Please design the stud that carries the counterweights on a glass manipulator. On each side of the chassis five steel plates, together 150 mm thick, hang on two studs through 26 mm holes. Measured from the chassis side face on which a stud stands, the first plate's inner face must be at 22 mm and the last one's outer face at 172.

The five plates weigh 208 kg, and the front stud takes 118 kg of that. The machine drives over rough ground, so the plates must not rattle, and a fitter must be able to take them off with hand tools. Four studs go into a machine, 600 a year.

Two diameters do the job. A 45 mm shoulder, 22 long, is welded to the chassis and gives the first plate a face to sit against. A 25 mm shank then runs through the 26 mm holes.

The shank is 145 long, 5 mm less than the pack. A washer and screw on its end therefore pull on the plates and not on the stud, which stops the rattle. A shank only 1 mm short of the pack would do for plates of exactly 30 mm. But rolled plate of this thickness may be 0.7 mm thin, and five such plates make only 146.5 mm: the washer would then land on the stud, and the plates would rattle with 2.5 mm of play. At 145 mm the stud's end stays 1.5 mm clear of the washer even then. The screw is an M10 × 25 on a 3 mm washer; that still leaves 10 mm of thread engaged if all five plates come 1.3 mm thick. The M10 thread for that screw is 22 deep, and with thin plates the screw goes 20.5 mm in.

At the shoulder the front stud carries 118 × 9.81 N at 75 mm: 87,000 / 1,534 mm³ = 57 MPa. S355 leaves nearly six times that for bumps.

It is round throughout, so it is turned from bar, with 1 mm chamfers that help the plates on.

The part in FreeCAD (millimetres):

```python
"""Weight stud."""

import math
import FreeCAD as App
import Part
from FreeCAD import Vector

EDGE = 1  # lead-in chamfer of turned pieces
PITCH = {3: 0.5, 4: 0.7, 5: 0.8, 6: 1, 8: 1.25, 10: 1.5, 12: 1.75, 16: 2, 20: 2.5}
END_THREAD = {8: 16, 10: 22, 12: 26}  # depth of the thread in a pin's end
BEAM = (200, 120, 10, 15)
WEIGHT_T, WEIGHT_PLATES, WEIGHT_Y = 30, 5, 82
WEIGHT_STUD = [(45, WEIGHT_Y - BEAM[1] / 2), (25, WEIGHT_T * WEIGHT_PLATES - 5)]  # ends short of the pack even if each plate is 0.7 thin
Z = Vector(0, 0, 1)


def tan(angle):
    return math.tan(math.radians(angle))


def length(steps):
    return sum(step[1] for step in steps)


def drill(shape, diameter, at, way, depth):
    return shape.cut(Part.makeCylinder(diameter / 2, depth, at, way))


def blind(shape, diameter, at, way, depth):
    """A drilled hole that ends in the drill's point."""
    shape = drill(shape, diameter, at, way, depth)
    return shape.cut(Part.makeCone(diameter / 2, 0, diameter / 2 / tan(59), at + way * depth, way))


def tap(shape, size, at, way, depth):
    """A blind thread over its core hole, which goes three pitches deeper."""
    shape = blind(shape, round(size - PITCH[size], 1), at, way, depth + 3 * PITCH[size])
    return drill(shape, size, at, way, depth)


def turned(steps):
    """The half section of a turned piece that stands on z = 0."""
    (foot_d, foot), (shank_d, _) = steps
    foot_r, shank_r, top = foot_d / 2, shank_d / 2, length(steps)
    points = [
        (0, 0),
        (foot_r - EDGE, 0),
        (foot_r, EDGE),
        (foot_r, foot - EDGE),
        (foot_r - EDGE, foot),
        (shank_r, foot),
        (shank_r, top - EDGE),
        (shank_r - EDGE, top),
        (0, top),
        (0, 0),
    ]
    return Part.Face(Part.makePolygon([Vector(r, 0, z) for r, z in points]))


def make_weight_stud():
    stud = turned(WEIGHT_STUD).revolve(Vector(0, 0, 0), Z, 360)
    return tap(stud, 10, Vector(0, 0, length(WEIGHT_STUD)), Vector(0, 0, -1), END_THREAD[10])


result = make_weight_stud()
Part.show(result)
```
